Parcels ride behind the driver of a small delivery vehicle, and this frame keeps them there. It stands upright across the vehicle on a cross member whose top is 600 mm over the road, with room for its feet up to 370 mm from the centre plane. The shut doors leave 425 mm each side. A 20 mm square shelf bar joins it at 1,085 mm, and wire mesh covers its front. It should reach the driver's shoulders, about 1,400 mm up. In a half-g stop it holds 95 kg of parcels, centred 240 mm above its feet, and 30 kg centred 600 mm above them. 200 are needed a year.

Half a g on the two loads makes 466 N × 0.24 m + 147 N × 0.6 m, about 200 N·m at the feet, or 100 N·m a leg. Box tube of 20 × 20 × 2 mm in S235 sees about 144 MPa from that, without counting any help from the shelf. It would yield near 0.8 g, so it serves for braking and not for a crash.

One tube bent twice makes both legs and the top rail, and puts no welds at the upper corners. The bends have a 60 mm centre-line radius, three times the tube's width. The legs stand at 360 mm each side, as wide as the feet allow, so few parcels can slip past. The top rail's centre is at 1,410 mm. Square tube gives mesh and shelf bar a flat face to be welded on.

The part in OpenSCAD (millimetres):

```openscad
// Cargo guard, drawn lying flat: x runs across the vehicle from its centre plane, y up from the road, and z = 0 is the tube's middle.

$fn = 192;

DECK_Z = 600;
LIGHT_TUBE = [20, 20, 2];
FENCE_Y = 360;
FENCE_TOP = 1410;
FENCE_R = 60;

CORNER_STEPS = 12;
BEND_STEPS = $fn / 4;

// Outline of a rounded rectangle, counter-clockwise
function pad(width, height, corner) = [
    for (q = [0:3], i = [0:CORNER_STEPS])
        let (a = 90 * (q + i / CORNER_STEPS),
             sx = (q == 0 || q == 3) ? 1 : -1,
             sy = q < 2 ? 1 : -1)
        [sx * (width / 2 - corner) + corner * cos(a),
         sy * (height / 2 - corner) + corner * sin(a)]
];

// Stations along the tube's centre line: x, y and the direction of the bend's outside
function bend(x, from) = [
    for (i = [0:BEND_STEPS])
        let (a = from - 90 * i / BEND_STEPS)
        [x + FENCE_R * cos(a), FENCE_TOP - FENCE_R + FENCE_R * sin(a), a]
];

FENCE_PATH = concat(
    [[-FENCE_Y, DECK_Z, 180]],
    bend(-FENCE_Y + FENCE_R, 180),
    bend(FENCE_Y - FENCE_R, 90),
    [[FENCE_Y, DECK_Z, 0]]
);

function ring(outline, s) = [
    for (p = outline) [s[0] + p[0] * cos(s[2]), s[1] + p[0] * sin(s[2]), p[1]]
];

module box_tube(path, w, h, wall) {
    corner = 2 * wall;
    outer = pad(w, h, corner);
    inner = pad(w - 2 * wall, h - 2 * wall, corner - wall);
    last = len(path) - 1;

    // Out along the outer skin, back along the bore
    rings = concat(
        [for (i = [0:last]) ring(outer, path[i])],
        [for (i = [0:last]) ring(inner, path[last - i])]
    );
    m = len(rings);
    n = len(outer);

    polyhedron(
        points = [for (r = rings) for (p = r) p],
        faces = [
            for (i = [0:m - 1], k = [0:n - 1])
                let (j = (i + 1) % m, l = (k + 1) % n)
                [i * n + k, j * n + k, j * n + l, i * n + l]
        ],
        convexity = 6
    );
}

box_tube(FENCE_PATH, LIGHT_TUBE[0], LIGHT_TUBE[1], LIGHT_TUBE[2]);
```
